A cart's control box has two doors. The right one carries the operator's controls.

Datum: the box's vertical centreline and mid-height, and the doors' front face.
- The frame's opening ends 335 mm right of the centreline and at ±122.5 mm in height. The doors' seam is on the centreline.
- The hinge axis is upright, 323 mm right and 9 mm behind the face, for an 8 mm rod.
- A 10 mm thick foam strip lies on a surface 27 mm behind the face. It runs 331 right and at ±118.5, and should be squeezed by 3 mm.
- The left door's lip reaches behind the seam. It carries a 3 mm thick foam strip, from the centreline to 10 right, on a surface 22 mm behind the face. This one should be squeezed by 1 mm.
- Four 22 mm panel devices: (80, 50.5), (160, 50.5), (240, 50.5) and (80, -44.5).
- A 20 mm socket: (240, -44.5). A 19 mm lock barrel with flats 16 apart: (40, 0.5).
- Indoors, dusty. 50 a year.

The foam needs a straight rim, and the controls need a face that doesn't flex. A shallow pan gives both. I laser cut it from 2 mm DC01, which folds cleanly, and turn up four walls with 2 mm inside radii. Their corners close to small gaps, ready for welding, and the whole is powder coated.

The walls are 20 deep, so the top, bottom and hinge-side edges press the foam from 10 to 7 mm. At 331 × 239 the door leaves 3 mm to the frame and half of a 2 mm seam, and these three walls stand over the middle of the foam. The seam-side wall presses the strip on the left door's lip from 3 to 2 mm.

The laser also cuts the face: four holes of 22.3, one of 20.2, and a 19.2 hole with flats 16.2 apart that keeps the lock from turning.

The 8.3 mm hinge holes go through the top and bottom walls. They are drilled after folding, so that bend errors don't put them out of line.

CAD program (build123d, mm):

```python
"""Right door, drawn from inside. The origin is the middle of its front face, 166.5 right of the box's centreline; x runs to the operator's left, y up and z into the box."""

from build123d import *

BOX_W, BOX_H = 700, 275
BOX_BOTTOM = 162
SHEET, SHEET_R, CORNER_GAP = 2, 2, 0.2
BOX_Z = BOX_BOTTOM + BOX_H / 2
BOX_FRAME, DOOR_GAP, DOOR_SEAM = 15, 3, 2
DOOR_DEPTH = 20
DOOR_W, DOOR_H = BOX_W / 2 - BOX_FRAME - DOOR_GAP - DOOR_SEAM / 2, BOX_H - 2 * (BOX_FRAME + DOOR_GAP)
DOOR_X = (DOOR_SEAM + DOOR_W) / 2
HINGE_INSET = 9
ROD_HOLE = 8.3
DOOR_HINGE = DOOR_W / 2 - HINGE_INSET
POWER_SWITCH, POWER_LAMP, STOP_BUTTON = (80, 350), (160, 350), (240, 350)  # x from the box's centreline, z from the floor; the box's mid-height is at 299.5
MODE_SWITCH, PENDANT_SOCKET, LOCK = (80, 255), (240, 255), (40, 300)
PANEL_HOLE = 22.3
SOCKET_HOLE, LOCK_HOLE, LOCK_FLATS = 20.2, 19.2, 16.2
UP = (Align.CENTER, Align.CENTER, Align.MIN)
SIDES = (-1, 1)


def fold(plane, length, height, thickness, radius, wall_length=None):
    """A 90 degree bend and its wall. The plane stands on the floor's underside where the bend starts: x outward, y up."""
    outer = radius + thickness
    with BuildPart() as wall:
        with BuildSketch(plane):
            with Locations((0, outer)):
                Circle(outer)
                Circle(radius, mode=Mode.SUBTRACT)
            Rectangle(outer, outer, align=Align.MIN, mode=Mode.INTERSECT)
        extrude(amount=length / 2, both=True)
        with BuildSketch(plane):
            with Locations((radius, outer)):
                Rectangle(thickness, height - outer, align=Align.MIN)
        extrude(amount=(wall_length or length) / 2, both=True)
    return wall.part


def edge_plane(dx, dy, distance):
    """Where a fold starts, facing along dx, dy."""
    return Plane(origin=(dx * distance, dy * distance, 0), x_dir=(dx, dy, 0), z_dir=(dy, -dx, 0))


def pan(width, height, depth):
    """A sheet with four walls folded toward +z, their corners closed for welding."""
    outer, inside = SHEET + SHEET_R, 2 * (SHEET + CORNER_GAP)
    walls = [fold(edge_plane(s, 0, width / 2 - outer), height - 2 * outer, depth, SHEET, SHEET_R, height - inside) for s in SIDES]
    walls += [fold(edge_plane(0, s, height / 2 - outer), width - 2 * outer, depth, SHEET, SHEET_R, width - inside) for s in SIDES]
    with BuildPart() as piece:
        Box(width - 2 * outer, height - 2 * outer, SHEET, align=UP)
        add(walls)
    return piece.part


def on_door(x, z):
    """A place on the right door in the door's own x and y; a door is drawn from inside."""
    return DOOR_X - x, z - BOX_Z


def door_face_holes():
    with BuildSketch() as holes:
        with Locations(*[on_door(*p) for p in (POWER_SWITCH, POWER_LAMP, STOP_BUTTON, MODE_SWITCH)]):
            Circle(PANEL_HOLE / 2)
        with Locations(on_door(*PENDANT_SOCKET)):
            Circle(SOCKET_HOLE / 2)
        with Locations(on_door(*LOCK)):
            Circle(LOCK_HOLE / 2)
            with GridLocations(0, LOCK_FLATS + 4, 1, 2):
                Rectangle(LOCK_HOLE, 4, mode=Mode.SUBTRACT)  # flats keep the barrel from turning
    return holes.sketch


shell, holes = pan(DOOR_W, DOOR_H, DOOR_DEPTH), door_face_holes()
with BuildPart() as door:
    add(shell)
    extrude(holes, amount=SHEET, mode=Mode.SUBTRACT)
    with BuildSketch(Plane.XZ):
        with Locations((-DOOR_HINGE, HINGE_INSET)):
            Circle(ROD_HOLE / 2)
    extrude(amount=DOOR_H, both=True, mode=Mode.SUBTRACT)

result = door.part
```
